This is the stationary half of a toy vise, and also the nut for its screw. Positions are from the screw's axis.

- It sits on the front of a 15 mm wooden apron. The worktop overhangs that face by 27 mm, its underside 30 mm above the axis. Work is put in from above, past the worktop's edge.
- Screw: beech, 18 mm, pitch 4 mm. Its thread stops about 4 mm short of the moving jaw, which must close fully.
- Two rods of 9.9 mm slide through, 48 mm either side.
- Two 3.5 x 60 wood screws arrive from behind, 26 mm either side, after passing 43 mm of other wood.
- The moving jaw is 120 x 48 mm and presses with 100 N.
- A 28 mm ring on the screw meets the back face when the vise is fully open.
- 20,000 a year, for children's hands.

The gripping face has to stand proud of the worktop, or work would catch on its edge. An overhang of 27 plus 1 makes the jaw 28 mm thick. At 54 mm high it stays 3 mm below the worktop, and at 140 x 54 it backs the whole moving jaw.

Beech takes a coarse thread, so the jaw is tapped itself and no nut is bought. The thread has 0.6 mm of play on diameter, so that paint and damp don't seize it. At the gripping face the hole opens to 19 mm for 8 mm, which swallows the unthreaded end of the screw when the vise shuts. That leaves 20 mm of thread, five turns.

The rod holes are 10.5 mm, a running fit. The pilots for the screws are 2.5 mm and 18 deep, so 10 mm of wood remains in front of them. Glue on the back shares the load.

It is sawn from rounded strip, bored and tapped on the lathe, drilled in a jig, tumbled and painted, all but the back, which stays bare wood for the glue.

CAD program (CadQuery, mm):

```python
"""Fixed jaw. Lies on its gripping face."""

from math import radians, tan
import cadquery as cq

EDGE_R = 2
FIT = 0.2
PLAY = 0.5
PILOT = 2.5
GUARD_SCREW_L = 60
TIP_ROOM = 1  # beyond the screws' tips
TOP_W = 290
FRAME_W = 236
FRAME_Y = FRAME_W / 2
APRON_T = 15
FIXED_JAW_L, FIXED_JAW_H, FIXED_JAW_T = 140, 54, TOP_W / 2 - FRAME_Y + 1
ROD_D = 10
SPINDLE_D = 18
SPINDLE_PITCH = 4
MOUTH_D, MOUTH_L = 19, 8  # room in the fixed jaw for the thread's run-out
GUIDE_X = 48
GUARD_T = 28
GUARD_SCREW_X = 26
THREAD_ANGLE, THREAD_DEPTH, THREAD_FLAT, THREAD_PLAY = 60, 0.45, 0.25, 0.6


def root_d(d, pitch):
    return d - 2 * THREAD_DEPTH * pitch


def thread_turn(pitch, tip_r, tip_w, outward):
    """One right-hand turn of a thread's section from +x up the z axis; it widens from its tip, outward (1) or inward (-1)."""
    height = THREAD_DEPTH * pitch + FIT
    base_r, base_w = tip_r + outward * height, tip_w + 2 * height * tan(radians(THREAD_ANGLE / 2))
    helix = cq.Wire.makeHelix(pitch, pitch, tip_r)
    return (
        cq.Workplane("XZ")
        .polyline([(tip_r, -tip_w / 2), (base_r, -base_w / 2), (base_r, base_w / 2), (tip_r, tip_w / 2)])
        .close()
        .sweep(cq.Workplane(obj=helix), isFrenet=True)
    )


def tap(body, d, pitch, length):
    bore_d = root_d(d, pitch) + THREAD_PLAY
    body = body.cut(cq.Workplane("XY").circle(bore_d / 2).extrude(length))
    groove = thread_turn(pitch, (d + THREAD_PLAY) / 2, THREAD_FLAT * pitch, -1)
    for turn in range(round(length / pitch) + 2):
        body = body.cut(groove.translate((0, 0, (turn - 0.5) * pitch)))
    return body


pilots = [(x, 0) for x in (-GUARD_SCREW_X, GUARD_SCREW_X)]

jaw = (
    cq.Workplane("XY")
    .box(FIXED_JAW_L, FIXED_JAW_H, FIXED_JAW_T, centered=(True, True, False))
    .edges("|X")
    .fillet(EDGE_R)
    .faces(">Z")
    .workplane(origin=(0, 0, FIXED_JAW_T))
    .pushPoints([(-GUIDE_X, 0), (GUIDE_X, 0)])
    .hole(ROD_D + PLAY)
    .pushPoints(pilots)
    .hole(PILOT, GUARD_SCREW_L - GUARD_T - APRON_T + TIP_ROOM)
)
jaw = tap(jaw, SPINDLE_D, SPINDLE_PITCH, FIXED_JAW_T)

result = jaw.cut(cq.Workplane("XY").circle(MOUTH_D / 2).extrude(MOUTH_L))
```
